This piece closes the underside of a swivelling wheel housing on a floor toy. It keeps the axle in and fingers and fluff out of the gears.

Heights are from the floor. The housing's rim is at 4.4 mm, 46 mm in outside diameter and 42.8 inside. Two bosses for 2.6 × 8 screws end at 7 mm, 14 mm ahead of and behind the centre. The axle lies across at 10 mm and is 2.5 mm thick. The housing holds its upper half in ribs 7 mm long, standing 8.7 to 10.1 mm from the centre; you supply the lower half. Between the ribs the axle carries a gear, which reaches down to 4.65 mm. The wheels are 20 mm across and stand 10.4 to 15.4 mm from the centre.

Nothing may hang lower than 2.5 mm above the floor, screw heads included. The toy's weight goes into the housing, so you carry only axle and wheels when it is lifted. It runs dry. One per toy, 100,000 a year.

The load is small, but the axle turns in this piece without grease, so it is moulded in acetal.

The room below the rim is 1.9 mm. A disc 1.4 mm thick takes it down to 3 mm above the floor. Its upper face is flat and level with the rim, 0.25 mm below the gear, so nothing may be added on it there. A low lip inside the rim, with 0.15 mm of play, centres the disc before the screws go in.

Two ribs rise to the axle's centre and close the bearings at 2.6 mm. They stand in line with the housing's ribs, so each bearing is complete and the axle cannot drop out.

The screws would stick out under so thin a disc. Two bosses therefore rise to meet the housing's at 7 mm, hollowed from below by recesses of 5.4 mm. The heads seat at 5.6 mm, on 1.4 mm of plastic, and stay inside the disc.

Each wheel has a slot 17.6 mm long and 5.5 wide. At the disc's upper face the wheel is 16.6 mm long, so half a millimetre is left at each end to keep fluff out.

CAD program (build123d, mm):

```python
"""Turret cover."""

import math
from build123d import *

SIDES = (-1, 1)
THIN_WALL = 1.6
DRAFT = 0.7
CLEAR_D = 2.9
HEAD_ROOM_D = 5.4
SEAT_D = 2.5
RUNNING = 0.1
TURRET_R = 23
TURRET_Z = (4.4, 8, 23)
WHEEL_R = 10
WHEEL_WIDTH = 5
WHEEL_Y = 12.9
TURRET_SCREW_X = 14
AXLE_RIB_Y = (8.7, 10.1)


def tan(degrees):
    return math.tan(math.radians(degrees))


def between(x0, x1, y0, y1):
    """The corners of a rectangle."""
    (x0, x1), (y0, y1) = sorted((x0, x1)), sorted((y0, y1))
    return [(x0, y0), (x1, y0), (x1, y1), (x0, y1)]


def shrunk(outline, inset):
    """A polygon with each side moved inward, running anticlockwise."""
    points = [Vector(*p) for p in outline]
    if sum(a.cross(b).Z for a, b in zip(points, points[1:] + points[:1])) < 0:
        points.reverse()
    moved = []
    for before, point, after in zip(points[-1:] + points, points, points[1:] + points[:1]):
        a, b = (Vector(0, 0, 1).cross(way.normalized()) for way in (point - before, after - point))
        moved.append(point + (a + b) * (inset / (1 + a.dot(b))))
    return [(p.X, p.Y) for p in moved]


def level(z, way=1):
    """A plane at height z that looks up or down; looking down, its y is reversed."""
    return Plane((0, 0, z), x_dir=(1, 0, 0), z_dir=(0, 0, way))


def pad(outline, height, on=Plane.XY, corner=0, edge=0, inset=0, draft=DRAFT):
    """A drafted block on a polygon, with round corners and a round top edge. With inset: the room inside it."""
    plan = Face(Wire.make_polygon(shrunk(outline, inset)))
    if corner > inset:
        plan = plan.fillet_2d(corner - inset, plan.vertices())
    block = Solid.extrude(plan, Z * (height - inset))
    if draft:
        block = block.draft(block.faces().sort_by(Axis.Z)[1:-1], Plane.XY, draft)
    if edge > inset:
        block = block.fillet(edge - inset, block.faces().sort_by(Axis.Z)[-1].edges())
    return on.location * block


def post(start, way, length, d, draft=0):
    """A round pin or hole that narrows by its draft along its way."""
    on = Plane(start, z_dir=way)
    return Solid.make_cone(d / 2, d / 2 - length * tan(draft), length, on) if draft else Solid.make_cylinder(d / 2, length, on)


def turned(profile, on=Plane.XY, arc=360):
    """A polygon of (radius, height) revolved about the plane's normal."""
    face = Face(Wire.make_polygon([(r, 0, z) for r, z in profile]))
    return on.location * Solid.revolve(face if arc == 360 else face.rotate(Axis.Z, -arc / 2), arc, Axis.Z)


def prism(outline, on, start, end):
    """A polygon drawn straight through, from start to end along the plane's normal."""
    return pad(outline, end - start, on.offset(start), draft=0)


def both_sides(*solids):
    return [*solids, *(s.mirror(Plane.XZ) for s in solids)]


Y = Vector(0, 1, 0)
Z = Vector(0, 0, 1)
AXLE_HALF = WHEEL_Y + WHEEL_WIDTH / 2 + 0.1


def axle_rib(start, way):
    """The lower ribs of both axle bearings, from the disc's upper face to the axle's middle."""
    outline = between(-3.5, 3.5, *AXLE_RIB_Y)
    return both_sides(pad(outline, abs(start - WHEEL_R), level(WHEEL_R, -way), draft=-0.5))


COVER_Z = (TURRET_Z[0] - 1.4, 7)

(low, seat), top = COVER_Z, TURRET_Z[0]
with BuildPart() as cover:
    add(turned([(0, low), (TURRET_R - 1, low), (TURRET_R, top - 0.5), (TURRET_R, top), (0, top)]))
    add(turned([(TURRET_R - 3, top), (TURRET_R - THIN_WALL - 0.15, top), (TURRET_R - THIN_WALL - 0.15, top + 0.9), (TURRET_R - 2.1, top + 1.2), (TURRET_R - 3, top + 1.2)]))
    add([*axle_rib(top, 1), *(post((s * TURRET_SCREW_X, 0, top), Z, seat - top, HEAD_ROOM_D + 2.6, 1) for s in SIDES)])
    holes = both_sides(prism(between(-8.8, 8.8, AXLE_RIB_Y[1] + 0.1, AXLE_HALF + 0.2), Plane.XY, 0, top + 2))
    for s in SIDES:
        holes += [post((s * TURRET_SCREW_X, 0, low), Z, seat - low - 1.4, HEAD_ROOM_D), post((s * TURRET_SCREW_X, 0, low), Z, 5, CLEAR_D)]
    add([*holes, post((0, -12, WHEEL_R), Y, 24, SEAT_D + RUNNING)], mode=Mode.SUBTRACT)

result = cover.part
```
